The legs of an exoskeleton plug together: a flat tongue, 28 mm wide and 12 mm thick, slides into an open-topped socket. This part closes the socket and carries the spring plunger that locks the tongue. 400 a year.

Datum: the lock's axis, on the socket's centreline.
- The socket block is 44 mm wide. Its mouth lies 24 mm from the datum, its floor 23 mm the other way. Beyond the floor, a drum turns past at 28 mm.
- M4 threads in the block at ±18 mm across and ±16 mm along. Two 3 mm dowels stand 4 mm proud at (18, 8) and (−18, −8), the second number counted toward the floor.
- Plunger: M10 × 1, 8 mm of thread, 6 mm pin with 6 mm stroke. The tongue's hole is 6.6 mm, and the withdrawn pin must clear the tongue.
- With the wearer's weight on the leg, the tongue pries at one end of this part with about 1.6 kN.

The prying force sets the plate. Half of 1.6 kN acts 11 mm inside each row of screws, which makes 8.8 N m. With half the length working, 23 × 5 mm, that is about 92 MPa, so 5 mm of 7075-T6 is enough.

The plunger needs more depth than that. A boss 18 mm across brings the thickness to 8.5 mm there only: 8 mm for the thread, and 0.5 mm by which the withdrawn pin stays above the underside. Making the whole plate that thick would add mass at four joints.

The pin has just 0.3 mm of room all round in the tongue's hole, and M4 screws in 4.5 mm holes would use up 0.25 mm of that. So the dowels place the cap, in 3.05 mm holes, and the screws only hold it. Plunger thread and dowel holes are milled from one zero in flat bar. The cap is 44 × 46 mm, flush with the block's sides and mouth.

CAD program (CadQuery, mm):

```python
"""Coupling cap.

The origin lies on the drum's axis, at the middle of the tongue's thickness. The brief's datum, the lock's axis,
is at x = 0, y = -80; +y points toward the socket's floor, and the cap's underside is at z = 6.15.
"""

import cadquery as cq

SIDES = (1, -1)
CLEAR = {2.5: 2.9, 3: 3.4, 4: 4.5, 5: 5.5, 6: 6.6, 8: 9}
SOCKET_W = 44
SOCKET_TO = 104
TONGUE_T = 12
TONGUE_FROM = 57
SOCKET_PLAY = 0.15
LOCK_R = 80
CAP_Z = TONGUE_T / 2 + SOCKET_PLAY
CAP_T = 5
CAP_BOSS_D = 18
CAP_BOSS_T = 8.5
CAP_SCREWS = [(x, -LOCK_R + y) for x in (-18, 18) for y in (-16, 16)]
CAP_DOWELS = [(18 * s, -LOCK_R + 8 * s) for s in SIDES]
CAP_DOWEL_HOLE = 3.05

underside = cq.Workplane("XY", origin=(0, 0, CAP_Z))

plate = (
    underside.center(0, -(SOCKET_TO + TONGUE_FROM + 1) / 2)
    .rect(SOCKET_W, SOCKET_TO - TONGUE_FROM - 1)
    .extrude(CAP_T)
    .edges("|Z")
    .fillet(3)
)
boss = cq.Workplane("XY", origin=(0, -LOCK_R, CAP_Z)).circle(CAP_BOSS_D / 2).extrude(CAP_BOSS_T)
piece = plate.union(boss)

for d, places in ((10, [(0, -LOCK_R)]), (CLEAR[4], CAP_SCREWS), (CAP_DOWEL_HOLE, CAP_DOWELS)):
    holes = cq.Workplane("XY").pushPoints(places).circle(d / 2).extrude(CAP_Z + CAP_BOSS_T + 1)
    piece = piece.cut(holes)

result = piece
```
